The front of a sewer camera, about 5 kg with its centre of mass 90 mm ahead of the seam, turns endlessly in this housing, of which we need 60 a year. Its hollow spindle runs in a rotary seal 55 × 63 × 5 mm and two ball bearings 50 × 65 × 7 mm, at 6 to 13 and 23 to 30 mm behind the seam, and water at 34 m pushes it rearward with 790 N, while the turning part may not close its 0.3 mm gap at the seam. Behind, the housing plugs into an 88 mm bore that begins at 18 mm, a steel band (118 mm outside, 108 mm bore) covers the joint from 4 mm on with four M3 screws at 11 mm, and a motor carrier stands on the rear face with three M3 screws at 38.5 mm radius.

Everything that must run true is bored from the rear in one setting: 63 mm for the seal, then 65 mm for both bearings. The front weight makes a couple of 5 × 9.81 × 108 / 17 = 312 N at each bearing, little for this size, so 10 mm between the rings is enough.

The 790 N leaves through the outer rings into a circlip. Its groove, 68 mm across, starts 0.4 mm in front of the rear bearing's back face. The thickest circlip that still enters then takes up the play, and the seam stays open.

Outside, the part steps from 118 mm to 107.94 mm under the band and 87.94 mm in the bore, with an O-ring groove at 22 mm. The ring between bearing and plug is 11.5 mm thick and takes the carrier's threads. I turn it from aluminium bar, 35 mm long.

The model, in build123d:

```python
"""Roll housing."""

import math
from functools import cache
from build123d import *

PITCH = {1.6: 0.35, 2: 0.4, 2.5: 0.45, 3: 0.5, 4: 0.7, 5: 0.8, 6: 1, 8: 1.25, 10: 1.5}  # ISO 261 coarse
BEARINGS = {"3000": (10, 26, 12), "7001": (12, 28, 8), "6002": (15, 32, 9), "6801": (12, 21, 5), "6805": (25, 37, 7), "6810": (50, 65, 7), "6900": (10, 22, 6)}
CAMERA_D = 118
CAMERA_R = CAMERA_D / 2
BAND_Y, BAND_BORE, BAND_JOINT, BAND_SCREW_Y, BAND_SCREW_ANGLE = (4, 34), 108, 18, (11, 28), (40, 0)
BASE_BORE = 88
ROLL_SEAL, ROLL_BEARING_Y, HOUSING_END = (55, 63, 5), (6, 23), 35
POST_R = 38.5
POST_ANGLES = (30, 150, 270)
TOP = (Align.CENTER, Align.CENTER, Align.MAX)


def polar(r, angle):
    return (r * math.cos(math.radians(angle)), r * math.sin(math.radians(angle)))


def ring_of(pcd, angles):
    return [polar(pcd / 2, angle) for angle in angles]


def facing(axis, at):
    """The plane at that coordinate whose normal is "+x", "-x", "+y", "-y", "+z" or "-z", with its x along y (on x) or along x."""
    normal = Vector(*(float(axis[0] + "1") * (axis[1] == name) for name in "xyz"))
    return Plane(origin=[at * (axis[1] == name) for name in "xyz"], x_dir=(0, 1, 0) if axis[1] == "x" else (1, 0, 0), z_dir=normal)


def on(axis, at, points):
    """Places on a face with that normal; points are the two other coordinates, in the order x, y, z."""
    plane, k = facing(axis, at), "xyz".index(axis[1])
    return [Plane(origin=(*p[:k], at, *p[k:]), x_dir=plane.x_dir, z_dir=plane.z_dir).location for p in points]


def radial(r, y, angles):
    """Places on a tube about y, looking outward; the angle runs from +x to +z."""
    return [Plane(origin=(polar(r, a)[0], y, polar(r, a)[1]), x_dir=(0, 1, 0), z_dir=(polar(1, a)[0], 0, polar(1, a)[1])).location for a in angles]


def outline(points, plane=Plane.XY):
    """A polygon; a third number at a corner is its radius, or, if negative, its chamfer."""
    with BuildSketch(plane) as sketch:
        Polygon(*[p[:2] for p in points], align=None)
        for x, y, size in (p for p in points if len(p) > 2):
            corner = sketch.vertices().sort_by_distance((x, y, 0))[0]
            fillet(corner, size) if size > 0 else chamfer(corner, -size)
    return sketch.sketch


def turned(profile, axis="Z"):
    """Revolves a half section of (radius, height) corners."""
    plane = {"Z": Plane.XZ, "Y": Plane.XY}[axis]
    revolve(outline(profile, plane), getattr(Axis, axis))


def drilled(d, depth):
    Cylinder(d / 2, depth, align=TOP, mode=Mode.SUBTRACT)


def tapped(size, depth, pitch=None):
    """A blind thread, drilled on for the tap's lead."""
    pitch = pitch or PITCH[size]
    drilled(size, depth)
    drilled(round(size - pitch + 0.001, 1), depth + 1.5 * pitch + 0.1)


BAND_SCREWS = [(y, angle + 90 * k) for y, angle in zip(BAND_SCREW_Y, BAND_SCREW_ANGLE) for k in range(4)]
HOUSING_RING_Y = 22
ROLL_CLIP_GROOVE = 2.65
ROLL_CLIP_LEAD = 0.4
ROLL_CLIP_Y = ROLL_BEARING_Y[1] + BEARINGS["6810"][2]
HOUSING_GROOVE_Y = (ROLL_CLIP_Y - ROLL_CLIP_LEAD, ROLL_CLIP_Y - ROLL_CLIP_LEAD + ROLL_CLIP_GROOVE)
HOUSING_PROFILE = [(28.5, 0), (CAMERA_R, 0, -0.4), (CAMERA_R, BAND_Y[0], -0.3), ((BAND_BORE - 0.06) / 2, BAND_Y[0]), ((BAND_BORE - 0.06) / 2, BAND_JOINT, -0.5), ((BASE_BORE - 0.06) / 2, BAND_JOINT),
                   ((BASE_BORE - 0.06) / 2, HOUSING_RING_Y - 1.3), (BASE_BORE / 2 - 1.55, HOUSING_RING_Y - 1.3), (BASE_BORE / 2 - 1.55, HOUSING_RING_Y + 1.3), ((BASE_BORE - 0.06) / 2, HOUSING_RING_Y + 1.3),
                   ((BASE_BORE - 0.06) / 2, HOUSING_END, -0.8), (32.5, HOUSING_END, -0.5), (32.5, HOUSING_GROOVE_Y[1]), (34, HOUSING_GROOVE_Y[1]), (34, HOUSING_GROOVE_Y[0]), (32.5, HOUSING_GROOVE_Y[0]),
                   (32.5, ROLL_BEARING_Y[0]), (ROLL_SEAL[1] / 2, ROLL_BEARING_Y[0]), (ROLL_SEAL[1] / 2, 1), (28.5, 1)]
POSTS = ring_of(2 * POST_R, POST_ANGLES)


@cache
def make_roll_housing():
    """Seats for the rotary seal, two 6810 bearings and their circlip, all bored from the rear."""
    with BuildPart() as housing:
        turned(HOUSING_PROFILE, "Y")
        with Locations(radial(BAND_BORE / 2, BAND_SCREW_Y[0], [a for y, a in BAND_SCREWS[:4]])):
            tapped(3, 6.6)
        with Locations(on("+y", HOUSING_END, POSTS)):
            tapped(3, 10.2)
    return housing.part


result = make_roll_housing()
```
